- Guides and centres the sliding shank of a pipe wrench's loose jaw, and carries a coil spring above it.
- Datum: the pivot on the shank's axis; x forward, y up.
- Shank: 19.5 mm high, 10 thick, swelling to 13 at x = 31. Its threaded edges slide 50 mm and come right out; they must not catch.
- Shank and guide rock 7° down about the datum. At 4° this part must push up with 14 N at x = 30, to balance the coil.
- Handle below: trough 10 mm wide, from x = 8 to a shoulder at x = 31, where its floor is at y = -15.8. Beyond the shoulder a land at y = -14.4 stops the rocking.
- Handle beside and above: one cheek 8 mm from the middle; roof at y = 12.8 from x = 17.
- Coil: 8.8 mm outside, 1 mm wire, standing at x = 27, y = 10.45; must stay on during fitting.
- Slides in from the front by hand, without fasteners. Oiled, gritty.
- 20,000 a year.

One strip of spring steel, 0.6 mm thick, does all three jobs. It is blanked and formed on a multi-slide, then hardened, tempered and oiled.

A 9 mm wide plate lies under the shank and keeps its thread off the handle. Behind, it folds under itself into a tongue 17.5 mm long, whose tip rests in the trough just behind the shoulder. That keeps the part in without a fastener.

Plate, fold and tongue flex together at an estimated 5 N/mm. At 0 degrees the tongue sits parallel to the plate. Formed like that, its tip would be pressed only 30.5 x sin 4° = 2.1 mm at 4 degrees and push with 11 N, 3 N too little. So the tongue is bent 2 degrees wider, which sets its free tip 17.5 x sin 2° = 0.6 mm lower; the model shows it free. At 4 degrees the tip is then pressed 2.7 mm, which gives 14 N. At the 7 degree stop it is 22 N, and the fold sees 22 x 20.5 / 0.54 = about 840 MPa, which hardened spring steel carries. The fold's inner radius is 2.4 mm, four thicknesses, so the strip forms without cracking.

A strap 8 mm wide passes one side of the shank to a pad on top. Two barbs lanced from the pad hold the coil's end turn. Plate and pad are flared 45 degrees, so thread crests ride in instead of catching.

The model, in CadQuery:

```python
"""Leaf spring, drawn free; in the handle at 0 degrees its tongue is pressed parallel to the plate."""

from math import cos, radians, sin
import cadquery as cq

THREAD_D = 19.5
LEAF_T, LEAF_R, LEAF_WIDE, LEAF_TO = 0.6, 2.4, 9, 36
FOLD_X = 13
TONGUE_LONG, TONGUE_FREE = 17.5, 2  # the tongue is bent so many degrees wider than it sits
STRAP_X, STRAP_WIDE = 27, 8
FLARE_ANGLE, FLARE_LEG, FLARE_WIDE = 45, 1.6, 7  # the lead-ins for the thread
BARB_ANGLE, BARB_LEG, BARB_WIDE, BARB_GAP = 50, 0.7, 2.5, 1.5  # the two tabs in the coil's end turn
LEAF_Y = THREAD_D / 2 + 0.1
COIL_Y = LEAF_Y + LEAF_T
BEND_R = LEAF_R + LEAF_T / 2
STRAP_Z = LEAF_WIDE / 2 + LEAF_R + LEAF_T
BARB_TO = BARB_GAP / 2 + BEND_R * radians(BARB_ANGLE) + BARB_LEG


def lip(angle, leg, wide):
    """An end of the leaf's strip: it leaves the origin along x, is bent toward y by angle, and runs on straight for leg."""
    bend = radians(angle)
    inner, outer = LEAF_R, LEAF_R + LEAF_T

    def at(r, turn, run=0):
        return (r * sin(turn) + run * cos(turn), BEND_R - r * cos(turn) + run * sin(turn))

    return (
        cq.Workplane("XY")
        .moveTo(*at(outer, 0))
        .threePointArc(at(outer, bend / 2), at(outer, bend))
        .lineTo(*at(outer, bend, leg))
        .lineTo(*at(inner, bend, leg))
        .lineTo(*at(inner, bend))
        .threePointArc(at(inner, bend / 2), at(inner, 0))
        .close()
        .extrude(wide / 2, both=True)
    )


middle = LEAF_Y + LEAF_T / 2

# the strap round the shank, whose end is the coil's pad
inside = (
    cq.Workplane("XY", origin=(STRAP_X, 0, LEAF_T - STRAP_Z))
    .box(STRAP_WIDE, 2 * LEAF_Y, LEAF_WIDE + LEAF_R, centered=(True, True, False))
    .edges("|X and <Z")
    .fillet(LEAF_R)
)
leaf = (
    cq.Workplane("XY", origin=(STRAP_X, 0, -STRAP_Z))
    .box(STRAP_WIDE, 2 * COIL_Y, LEAF_WIDE + LEAF_R + LEAF_T, centered=(True, True, False))
    .edges("|X and <Z")
    .fillet(LEAF_R + LEAF_T)
    .cut(inside)
)

# the plate that keeps the thread off the aluminium, flared in front and folded under behind: plate and tongue flex as one hairpin
plate = cq.Workplane("XY", origin=((FOLD_X + LEAF_TO) / 2, -middle, 0)).box(LEAF_TO - FOLD_X, LEAF_T, LEAF_WIDE)
front = lip(FLARE_ANGLE, FLARE_LEG, LEAF_WIDE).rotate((0, 0, 0), (1, 0, 0), 180).translate((LEAF_TO, -middle, 0))
tongue = lip(180 - TONGUE_FREE, TONGUE_LONG, LEAF_WIDE).rotate((0, 0, 0), (0, 0, 1), 180).translate((FOLD_X, -middle, 0))
leaf = leaf.union(plate).union(front).union(tongue)

# the pad's two flares, and the two barbs that are lanced from it
flare = lip(FLARE_ANGLE, FLARE_LEG, FLARE_WIDE).translate((STRAP_WIDE / 2, 0, 0))
window = cq.Workplane("XY", origin=(0, 0, BARB_GAP / 2)).box(
    BARB_WIDE, LEAF_T, BARB_TO - BARB_GAP / 2, centered=(True, True, False)
)
barb = lip(BARB_ANGLE, BARB_LEG, BARB_WIDE).rotate((0, 0, 0), (0, 1, 0), -90).translate((0, 0, BARB_GAP / 2))
for turn in (0, 180):
    flare_at, window_at, barb_at = (
        part.rotate((0, 0, 0), (0, 1, 0), turn).translate((STRAP_X, middle, 0)) for part in (flare, window, barb)
    )
    leaf = leaf.union(flare_at).cut(window_at).union(barb_at)

result = leaf
```
